- Keeps a quadcopter's motor seat at its distance from the metal plate that carries the thrust, and lines the two up.
- Datum: motor axis, z = 0 on the plate. The seat's underside is at z = 4.5.
- The plate is 2 mm thick and has a 4 mm hole on the axis.
- Two M2 clamping screws pass at (±4.5, 0).
- Two button heads, 3.5 mm across and 1.2 mm high, hang from the seat at (0, ±4.5).
- The turning shaft ends at z = 4.6.
- Thrust presses seat and plate together with up to 2 N, besides the screws' clamping.
- The motor beside it gets warm.
- 8,000 a year.

Two screws already hold the motor on its seat, so their heads can do the locating. Two pockets, 3.7 mm across and 1.4 mm deep, drop over them with 0.2 mm of play. On the other face a 3.8 mm spigot, 1.6 mm long, stands in the plate's 4 mm hole. The plate therefore lines up before the long screws go in.

The load is compression, so the piece is solid: a 10.4 mm core with a 4.6 mm lobe round each of the four screw places, and 2.2 mm holes for the two clamping screws.

With a plain face, the spinning shaft would have only 0.1 mm. A 4 mm hollow, 3 mm deep, gives it room.

I print it in ASA because of the warm motor. It lies on the seat's face with the spigot up.

The model, in FreeCAD:

```python
"""Motor spacer. Its origin lies on the plate's top; the long screws pass at +x and -x."""

import math
import FreeCAD as App
import Part
from FreeCAD import Vector

SPACER_H = 4.5
M2_CLEAR = 2.2
HEAD_D = 3.5
HEAD_H = 1.2
LEAD_IN = 0.3
MOTOR_PCD = 9  # four M2 on a 9 mm circle
PLATE_HOLE = 4
LOBE_D, SPACER_CORE = 4.6, 10.4
SPACER_PLAY, SPACER_SPIGOT_H, SPACER_HOLLOW = 0.2, 1.6, 3  # its spigot stands in the plate, and its two pockets take the seat screws' heads
FILLET = 1


def polar(radius, angle):
    """The point at a radius and an angle in the XY plane."""
    a = math.radians(angle)
    return Vector(radius * math.cos(a), radius * math.sin(a), 0)


def fillet_arc(start, end, centre):
    """The short arc from start to end about a centre."""
    middle = (start - centre) + (end - centre)
    middle.normalize()
    return Part.Arc(start, centre + middle * FILLET, end).toShape()


spigot, pocket = (PLATE_HOLE - SPACER_PLAY) / 2, (HEAD_D + SPACER_PLAY) / 2

# plan: a round core with four lobes, the corners between them filleted
core, lobe, reach = SPACER_CORE / 2, LOBE_D / 2, MOTOR_PCD / 2
to_fillet = core + FILLET
swing = math.degrees(math.acos((reach**2 + to_fillet**2 - (lobe + FILLET)**2) / (2 * reach * to_fillet)))
plan = []
for angle in (0, 90, 180, 270):
    lobe_centre = polar(reach, angle)
    c1, c2 = polar(to_fillet, angle - swing), polar(to_fillet, angle + swing)
    core1, core2 = polar(core, angle - swing), polar(core, angle + swing)
    lobe1 = lobe_centre + (c1 - lobe_centre) * (lobe / (lobe + FILLET))
    lobe2 = lobe_centre + (c2 - lobe_centre) * (lobe / (lobe + FILLET))
    plan += [
        fillet_arc(core1, lobe1, c1),
        Part.Arc(lobe1, polar(reach + lobe, angle), lobe2).toShape(),
        fillet_arc(lobe2, core2, c2),
        Part.Arc(core2, polar(core, angle + 45), polar(core, angle + 90 - swing)).toShape(),
    ]
spacer = Part.Face(Part.Wire(plan)).extrude(Vector(0, 0, SPACER_H))

spigot_tip = Part.makeCone(spigot - 2 * LEAD_IN, spigot, 2 * LEAD_IN, Vector(0, 0, -SPACER_SPIGOT_H))
spigot_body = Part.makeCylinder(spigot, SPACER_SPIGOT_H - 2 * LEAD_IN, Vector(0, 0, 2 * LEAD_IN - SPACER_SPIGOT_H))
spacer = spacer.fuse(spigot_body.fuse(spigot_tip)).removeSplitter()

for x in (-MOTOR_PCD / 2, MOTOR_PCD / 2):
    spacer = spacer.cut(Part.makeCylinder(M2_CLEAR / 2, SPACER_H, Vector(x, 0, 0)))

# under the end of the shaft
spacer = spacer.cut(Part.makeCylinder(PLATE_HOLE / 2, SPACER_HOLLOW, Vector(0, 0, SPACER_H - SPACER_HOLLOW)))

for y in (-MOTOR_PCD / 2, MOTOR_PCD / 2):
    seat = Part.makeCone(pocket - 0.6, pocket, HEAD_H / 2 + SPACER_PLAY, Vector(0, y, SPACER_H - HEAD_H - SPACER_PLAY))
    head = Part.makeCylinder(pocket, HEAD_H / 2, Vector(0, y, SPACER_H - HEAD_H / 2))
    spacer = spacer.cut(head.fuse(seat))

result = spacer.removeSplitter()
Part.show(result)
```
